This piece turns the corner between a robot's elbow joint and its forearm. Datum: centre of the open mouth, z out toward the joint.

The joint's spigot enters 18 mm: 97.94 mm across for the first 12 mm, then a 96.74 mm nose with an O-ring. It ends on a flat seat. Eight M5 countersunk screws enter it radially, 8.5 mm from the mouth, the first 22.5° off x. A 4 mm key pin stands out toward +x, 3.5 mm from the mouth. A rubber band covers the heads and wants a seat 111 mm across and 18 mm wide.

The forearm is an aluminium tube, 80 × 3 mm. Its axis runs along +x at z = −62, and it starts at x = 100.

Loose wires with 11 × 18 mm plugs pass through, with purge air at 0.05 bar. Peak torque about z is 459 N m. Solvent mist outside; 150 a year.

A hollow corner with a closed back is a job for a cored casting. At 150 a year a sand pattern pays, and A356 can be welded to the tube. Its pores are sealed with resin only after welding and milling, because resin would turn to gas in the weld and the cutter would open new pores. This keeps the purge air in.

The cup is 114 mm across with 6 mm walls, a safe thickness for sand. The neck is 84 mm outside and 64 mm inside, so the plugs pass easily. It tapers to the tube's 80 mm, and a 73.5 mm pilot, 15 mm long, centres the tube for welding. At x = 100 the weld is only as thick as the tube's wall, so the peak torque bends an 80/74 ring: 459,000 / 13,500 = 34 MPa, still low beside a weld.

The socket is milled after welding, because heat would pull it out of true. It is 98 mm at the mouth and 96.8 mm behind the screws, so the O-ring passes their holes untouched. A slot 4.1 mm wide and 6 mm deep takes the key.

CAD program (CadQuery, mm):

```python
"""Forearm elbow."""

import math
import cadquery as cq

BAND = 1.5  # thickness of the bands over the socket screws
PIN_PLAY = 0.05
SINK = 0.4  # countersunk heads lie this far under a round face
FORE_TUBE = 80
FORE_WALL = 3
SLEEVE_L = 15
ELBOW_AXIS, ELBOW_L, ELBOW_NECK, ELBOW_REACH, ELBOW_WALL = 62, 118, 84, 100, 6  # forearm elbow
neck = 114
passage = 91
socket, depth = 98, 18  # spigot joint between links
socket_m, socket_n, socket_z, guide = 5, 8, 8.5, 12.5  # its radial screws
pin = 4
RELIEF = 1.2
LEAD_IN = RELIEF / 2 / math.tan(math.radians(30))  # the cone that squeezes a spigot's O-ring
nose = socket - RELIEF  # the socket's bore behind its screws, where the O-ring seals
key_z = -pin / 2 - 1.5
CLEAR = {5: 5.5}


def turned(*corners):
    """A round piece about z from the (diameter, z) corners of half its section."""
    return cq.Workplane("XZ").polyline([(d / 2, z) for d, z in corners]).close().revolve(360, (0, 0, 0), (0, 1, 0))


def countersunk(m, depth, sunk=0.0):
    d = 2.24 * m + 2 * sunk
    return turned((0, 1), (d + 2, 1), (CLEAR[m], -(d - CLEAR[m]) / 2), (CLEAR[m], -depth), (0, -depth))


def key_slot():
    """Width and depth of the key's slot in a socket's mouth, which lies under the band."""
    return pin + 2 * PIN_PLAY, pin / 2 + 0.5 - key_z


def socket_room():
    """What the machine takes from a socket's end: its bore, and the seat of the band."""
    bore = turned(
        (0, 1), (socket + 3.6, 1), (socket, -0.8),
        (socket, -guide), (nose, -guide - LEAD_IN), (nose, -depth), (0, -depth),
    )
    seat = turned((neck - 2 * BAND, 1), (neck + 20, 1), (neck + 20, -depth), (neck - 2 * BAND, -depth))
    return bore.add(seat).combine()


ELBOW_NECK_AT = cq.Plane(origin=(0, 0, -ELBOW_AXIS), xDir=(0, 0, -1), normal=(1, 0, 0))
ELBOW_BORE = FORE_TUBE - 2 * FORE_WALL - 10


def elbow_body():
    """Cup and neck, blended."""
    cup = turned((0, 0), (neck, 0), (neck, -ELBOW_L), (0, -ELBOW_L - 3)).edges("%CIRCLE").edges("<Z").fillet(9)
    tube = cq.Workplane(ELBOW_NECK_AT).circle(ELBOW_NECK / 2).extrude(ELBOW_REACH + SLEEVE_L)
    return cup.union(tube).edges("%BSPLINE").fillet(3)


def elbow_room():
    """The cored hollow."""
    inside, floor = neck - 2 * ELBOW_WALL, ELBOW_WALL - ELBOW_L
    room = turned(
        (0, 1), (passage, 1), (passage, -depth - 3), (inside, -depth - 9), (inside, floor), (0, floor - 3)
    ).edges("%CIRCLE").edges("<Z").fillet(5)
    bore = cq.Workplane(ELBOW_NECK_AT).circle(ELBOW_BORE / 2).extrude(ELBOW_REACH + SLEEVE_L + 1)
    return room.union(bore)


def elbow_neck_cut():
    """What the lathe takes from the neck: the taper to the tube, and the pilot."""
    pilot, end = FORE_TUBE - 2 * FORE_WALL - 0.5, ELBOW_REACH + SLEEVE_L
    chips = turned(
        (pilot - 2, end), (pilot, end - 1), (pilot, ELBOW_REACH), (FORE_TUBE, ELBOW_REACH),
        (ELBOW_NECK + 1, ELBOW_REACH - 30), (ELBOW_NECK + 1, end + 1), (pilot - 2, end + 1),
    )
    return cq.Workplane(obj=chips.val().moved(ELBOW_NECK_AT.location))


elbow = elbow_body().cut(elbow_room()).cut(socket_room()).cut(elbow_neck_cut())

screw = (
    countersunk(socket_m, (neck - socket) / 2, SINK)
    .rotate((0, 0, 0), (0, 1, 0), 90)
    .translate((neck / 2 - BAND, 0, -socket_z))
)
for k in range(socket_n):
    elbow = elbow.cut(screw.rotate((0, 0, 0), (0, 0, 1), 360 * (k + 0.5) / socket_n))

slot_w, slot_depth = key_slot()
elbow = elbow.cut(cq.Workplane("XY").box(neck / 2, slot_w, 2 * slot_depth, centered=(False, True, True)))

result = elbow
```
